- The strip holds the fixed end of a small drag chain out in front of a loader's carriage; the chain hangs down beside it.
- Datum: front face of a 42 × 42 mm foot plate, to which the strip is welded edge-on, and the strip's lengthwise centre line.
- Chain end: four M5 screws, 54 and 112 mm from the foot, 10 mm above and below the centre line. Their heads are on the side away from the chain.
- On that side a 3 mm rib, 112 mm long, is welded along the centre line.
- Worst load: 40 N down, 25 N across the strip's face.
- Workshop air with coolant mist.
- 60 a year.

The chain's weight acts in the plane of the strip, where it is stiff. The 25 N across the face is what bends it: 25 N × 83 mm on a section 42 mm wide and 6 mm thick gives 8 MPa, before the rib helps. So 6 mm of S235 is ample, and it welds readily to foot and rib.

The strip is 120 mm long, 8 mm past the last screws and past the rib's end. It is 42 mm wide to match the foot, which leaves 11 mm from each row of screws to the edge. The holes are 6 mm for M5, which takes up some welding distortion. Their heads clear the rib by about 4 mm.

Outline and holes come off the laser in one cut, with 2 mm corners. It is tumbled, then welded and painted.

CAD program (build123d, mm):

```python
"""Hanger strip.

The origin is at mid-length on the centre line, on the chain's side: the foot's front face is at x = -60, and the rib stands on the +z side.
"""

from functools import cache
from build123d import *

CORNER_R = 2
BEAM_D = 100
RAM_D = 66
RAIL_T = 24
PLATE_T = 28
PLATE_GAP = 3
PLATE_X = BEAM_D / 2 + RAIL_T + PLATE_GAP
RAM_X = PLATE_X + PLATE_T + PLATE_GAP + RAIL_T + RAM_D / 2
CHAIN_END_HOLES = (41, 61)
CHAIN_END_BLOCK = 12
Z_CHAIN_W = 70
Z_CHAIN_X = RAM_X + (Z_CHAIN_W - CHAIN_END_BLOCK) / 2
BRACKET_T = 6
HANGER = (120, 42)


def pair(span):
    return (-span / 2, span / 2)


def four(along, across):
    return [(x, y) for x in pair(along) for y in pair(across)]


def spots(places, points, z=0):
    """A place at each point, at height z, in each of the frames."""
    return [place * Pos(x, y, z) for place in places for x, y in points]


Z = Vector(0, 0, 1)
HERE = [Location()]
CHAIN_END_SPAN = CHAIN_END_HOLES[1] - CHAIN_END_HOLES[0]
HANGER_X = PLATE_X + PLATE_T + BRACKET_T + HANGER[0] / 2
HANGER_CHAIN_SCREWS = [(Z_CHAIN_X - HANGER_X + x, y) for x, y in four(Z_CHAIN_W - CHAIN_END_BLOCK, CHAIN_END_SPAN)]


def sink(places, d, depth):
    """Round holes that go in from each place, against its z."""
    with Locations(*places):
        Cylinder(d / 2, depth, align=(Align.CENTER, Align.CENTER, Align.MAX), mode=Mode.SUBTRACT)


def pierce(points, d, thickness):
    sink(spots(HERE, points, thickness), d, thickness)


def outline(points, plane=Plane.XY):
    """A face through points; a third number rounds that corner."""
    with BuildSketch(plane) as sketch:
        with BuildLine():
            Polyline(*[p[:2] for p in points], close=True)
        make_face()
        for x, y, radius in (p for p in points if len(p) == 3):
            fillet(sketch.vertices().sort_by_distance((x, y))[0], radius)
    return sketch.sketch


def rectangle(length, width, radius=0):
    return [(sx * length / 2, sy * width / 2) + ((radius,) if radius else ()) for sx, sy in ((-1, -1), (1, -1), (1, 1), (-1, 1))]


def plate(points, thickness, z=0):
    extrude(outline(points, Plane.XY.offset(z)), thickness, dir=Z)


@cache
def make_hanger_strip():
    with BuildPart() as strip:
        plate(rectangle(*HANGER, CORNER_R), BRACKET_T)
        pierce(HANGER_CHAIN_SCREWS, 6, BRACKET_T)
    return strip.part


result = make_hanger_strip()
```
